- Closes an MBE chamber's port and carries an effusion cell: furnace, water jacket, shroud and connectors.
- Port: CF200 to ISO 3669, 254 mm across, 24 M8 bolts on 231.8 mm, copper gasket.
- Depths count from the front face, angles from the x axis.
- Three tubular port spigots, 17.9 mm with 0.95 mm walls, come from the back at radius 32 mm, at 0, 180 and 270°, and end 1.2 mm deep.
- Two water tubes, 6 mm with 1 mm walls, pass through at radius 37 mm, at 66 and 114°.
- Four 15 mm rod feet at radius 24 mm, at 45, 135, 225 and 315°, and two 6 mm stays at radius 37 mm, at 210 and 330°, end 3.2 mm deep.
- A collar, 94.2 mm outside and 88.4 mm inside, ends 2.2 mm deep.
- 1e-10 mbar, leakage under 1e-9 mbar l/s, baked at 200 °C.
- 60 a year.

The seal decides the material and the order of work. I turn the flange from 316LN, which is harder than 316L, so the knife edge keeps its shape against copper. The knife, 216.9 mm across, and the 222.2 mm recess that centres the gasket are cut in one chucking. Two grooves across the rim, 3 mm wide and 1 mm deep, let leak-test gas reach the gasket.

Inside the gasket only the three ports and two water tubes pierce the plate. Round each hole a groove leaves a lip 1 mm thick, about as thin as the tube's wall, so both edges melt together. These welds are made from the vacuum side, which leaves no crevice open to the chamber.

Feet, stays and collar stand in shallow seats, 2 mm deep for feet and stays and 1 mm for the collar, below the recess floor. The seats locate them for welding. At least 21.3 mm of solid steel stays behind, so these welds need not seal and can be stitched.

CAD program (CadQuery, mm):

```python
"""Flange."""

from math import cos, radians, sin, tan
import cadquery as cq

FLANGE_D, FLANGE_T, RECESS_D, KNIFE_D = 254, 24.5, 222.2, 216.9
BOLTS, BOLT_CIRCLE, BOLT_HOLE = 24, 231.8, 8.4
KNIFE_DEPTH, KNIFE_ANGLE, KNIFE_BACK, FLOOR = 0.65, 20, 0.2, 1.2
KNIFE_LAND = 0.55  # at the wall, as wide as the tool and clear of the gasket
LEAK_W, LEAK_DEPTH = 3, 1
EDGE, RIM_GROOVE_W, RIM_GROOVE_DEPTH = 0.5, 1, 0.3
SLIP = 0.1  # play on the diameter of what slips together
PORT_R = 32
PORT_ANGLES = (0, 180, 270)
PORT_HOLE = 18
WELD_LIP = 1
WELD_RELIEF = 1.5
WATER_R, WATER_ANGLES = 37, (66, 114)
WATER_D = 6
SHROUD_SEAT_D = 94.4
COLLAR_BORE = 88.4
COLLAR_SEAT = 1
COLLAR_D = SHROUD_SEAT_D - 2 * SLIP
STAY_D, STAY_ANGLES = 6, (210, 330)  # with the water tubes, the jacket's four legs
ROD_R, ROD_ANGLES = 24, (45, 135, 225, 315)
FOOT_D = 15
FOOT_SEAT = 2
FOOT_Z = -FLOOR - FOOT_SEAT


def polar(r, angles):
    return [(r * cos(radians(a)), r * sin(radians(a))) for a in angles]


PORTS, WATER, RODS = polar(PORT_R, PORT_ANGLES), polar(WATER_R, WATER_ANGLES), polar(ROD_R, ROD_ANGLES)
STAYS = polar(WATER_R, STAY_ANGLES)
BOLT_PLACES = polar(BOLT_CIRCLE / 2, [(k + 0.5) * 360 / BOLTS for k in range(BOLTS)])


def turned(points):
    """Revolves an outline of (diameter, z) points."""
    outline = [(d / 2, z) for d, z in points]
    return cq.Workplane("XZ").polyline(outline).close().revolve(360, (0, 0, 0), (0, 1, 0))


def groove(root_d, d, z, width):
    return turned([(root_d, z - width / 2), (d, z - width / 2), (d, z + width / 2), (root_d, z + width / 2)])


def knife_edge(recess_d, knife_d, face=0):
    """A CF recess, from the face down its wall and over the knife to the floor."""
    foot_d = recess_d - 2 * KNIFE_LAND
    foot = face - KNIFE_DEPTH - (foot_d - knife_d) / 2 * tan(radians(KNIFE_ANGLE))
    return [(recess_d, face), (recess_d, foot), (foot_d, foot), (knife_d, face - KNIFE_DEPTH),
            (knife_d - 2 * KNIFE_BACK, face - FLOOR)]


def sealing_recess(recess_d, knife_d, face=0):
    return turned([(0, face), *knife_edge(recess_d, knife_d, face), (0, face - FLOOR)])


def weld_lips(d, z, places):
    # grooves from z upward that leave, round each hole, a lip as thin as its tube
    return (
        cq.Workplane("XY", origin=(0, 0, z))
        .pushPoints(places)
        .circle(d / 2 + WELD_LIP + WELD_RELIEF)
        .circle(d / 2 + WELD_LIP)
        .extrude(WELD_RELIEF)
    )


flange = (
    cq.Workplane("XY")
    .circle(FLANGE_D / 2)
    .extrude(-FLANGE_T)
    .faces(">Z").edges().chamfer(EDGE)
    .pushPoints(BOLT_PLACES).hole(BOLT_HOLE)
    .faces("<Z").edges().chamfer(EDGE)
    .cut(groove(FLANGE_D - 2 * RIM_GROOVE_DEPTH, FLANGE_D, -FLANGE_T / 2, RIM_GROOVE_W))
    .cut(sealing_recess(RECESS_D, KNIFE_D))
    .polarArray((RECESS_D + FLANGE_D) / 4, 0, 360, 2)
    .rect((FLANGE_D - RECESS_D) / 2 + 1, LEAK_W)
    .cutBlind(-LEAK_DEPTH)
)

for d, places in ((PORT_HOLE, PORTS), (WATER_D + SLIP, WATER)):
    flange = flange.pushPoints(places).hole(d).cut(weld_lips(d, -FLOOR - WELD_RELIEF, places))

result = (
    flange
    .cut(groove(COLLAR_BORE - SLIP, COLLAR_D + SLIP, -FLOOR, 2 * COLLAR_SEAT))
    .pushPoints(RODS).hole(FOOT_D + SLIP, -FOOT_Z)
    .pushPoints(STAYS).hole(STAY_D + SLIP, -FOOT_Z)
)
```
